In each hip of a walking robot, a vertical and a horizontal hinge axis stand 52 mm apart. The link between them is two identical halves, back to back, one turned 90° about the line that joins the axes. Design one half.

- Each half straddles a drive. Measured from the drive's mid-plane, a 22 mm horn faces it at 21 mm, with four M2 threads on a 16 mm circle.
- On the other side, on the same axis, a fixed bush of 7.95 mm leaves room for an arm from 20.6 to 23.3 mm.
- The horn may be on either side, and one part must serve both.
- The half turns ±100° round the drive's case, which is 32 mm wide and reaches 11.5 mm behind the axis.
- Loads: 1 N m bending across the axis; 1.4 N m about it when blocked.
- 3,600 a year.

A U of 1.9 mm 5052-H32, laser-cut and bent twice, gives two arms and a flat back without tools of its own. The arms are 42 mm apart inside, so one lies on the horn and the other floats on the bush. Each has both the 8.3 mm bore and the four M2 holes, so either can take the horn.

The back's outer face lies 26 mm from the axis, half of 52. The case's near corners sweep at most √(11.5² + 16²) = 19.7 mm, and the screw heads inside the back start at 22.1 mm.

Two M2 nuts are clinched into the back on one centre line, and two clear holes lie on the other, each pair 16 mm apart. Turned by 90°, each half's screws meet the other's nuts. Over 16 mm, 1.4 N m is 88 N, little for M2. The back also has four spare M2 holes and a plain hole in its middle.

The model, in build123d:

```python
"""Coxa bracket."""

import math
from build123d import *

COXA = 52  # swing axis to lift axis
PLATE_T = BRACKET_T = BEND_R = 1.9  # stock gauge
M2_CLEAR = 2.3
CLINCH_HOLE = 3.45
HORN_Z = 21
HORN_CIRCLE = 16
PIVOT_D = 8.3  # runs on the bush
BRACKET_W, HUB_R, ROOT_L = 24, 11, 6
BACK_PITCH = 16  # screws that join two brackets back to back
SPARE_PITCH = 28
FROM_LEFT = (Align.MIN, Align.CENTER)
COXA_NUTS, COXA_SCREWS = [(0, s * BACK_PITCH / 2) for s in (1, -1)], [(s * BACK_PITCH / 2, 0) for s in (1, -1)]  # y and z on a bracket's back


def channel(inside, length):
    """Section of a bent U, seen along its bends."""
    with BuildSketch(Plane.XZ) as section:
        Rectangle(length, inside + 2 * BRACKET_T, align=FROM_LEFT)
        fillet(section.vertices().group_by(Axis.X)[0], BEND_R + BRACKET_T)
        with Locations((BRACKET_T, 0)):
            RectangleRounded(2 * length, inside, BEND_R, align=FROM_LEFT, mode=Mode.SUBTRACT)
    return section.sketch


def tangent(point, centre, side):
    """Where a straight edge from point runs into the hub round centre."""
    angle = math.atan2(point[1] - centre[1], point[0] - centre[0]) + side * math.acos(HUB_R / math.dist(point, centre))
    return centre[0] + HUB_R * math.cos(angle), centre[1] + HUB_R * math.sin(angle)


def arm_outline(pivot, shoulder):
    """Both arms of a bracket have the horn pattern and the idler bore, so that it serves left and right."""
    upper, lower = (shoulder, BRACKET_W / 2), (ROOT_L, -BRACKET_W / 2)
    start, end = tangent(lower, pivot, 1), tangent(upper, pivot, -1)
    with BuildSketch() as arm:
        with BuildLine():
            Polyline(end, upper, (0, BRACKET_W / 2), (0, -BRACKET_W / 2), lower, start)
            ThreePointArc(start, (pivot[0] + HUB_R, pivot[1]), end)
        make_face()
        with Locations(pivot):
            Circle(PIVOT_D / 2, mode=Mode.SUBTRACT)
            with PolarLocations(HORN_CIRCLE / 2, 4):  # AX-12A horn: four M2 on 16
                Circle(M2_CLEAR / 2, mode=Mode.SUBTRACT)
    return arm.sketch


section, arm = channel(2 * HORN_Z, COXA), arm_outline((COXA / 2, 0), ROOT_L)
with BuildPart() as bracket:
    extrude(section, COXA, both=True)
    extrude(arm, COXA, both=True, mode=Mode.INTERSECT)
    with BuildSketch(Plane.YZ):
        Circle(PIVOT_D / 2)
        with Locations(*COXA_NUTS):  # crossed, each bracket's nuts meet the other's screw holes
            Circle(CLINCH_HOLE / 2)
        with Locations(*COXA_SCREWS, *GridLocations(BACK_PITCH, SPARE_PITCH, 2, 2).local_locations):
            Circle(M2_CLEAR / 2)
    extrude(amount=BRACKET_T, mode=Mode.SUBTRACT)

result = bracket.part
```
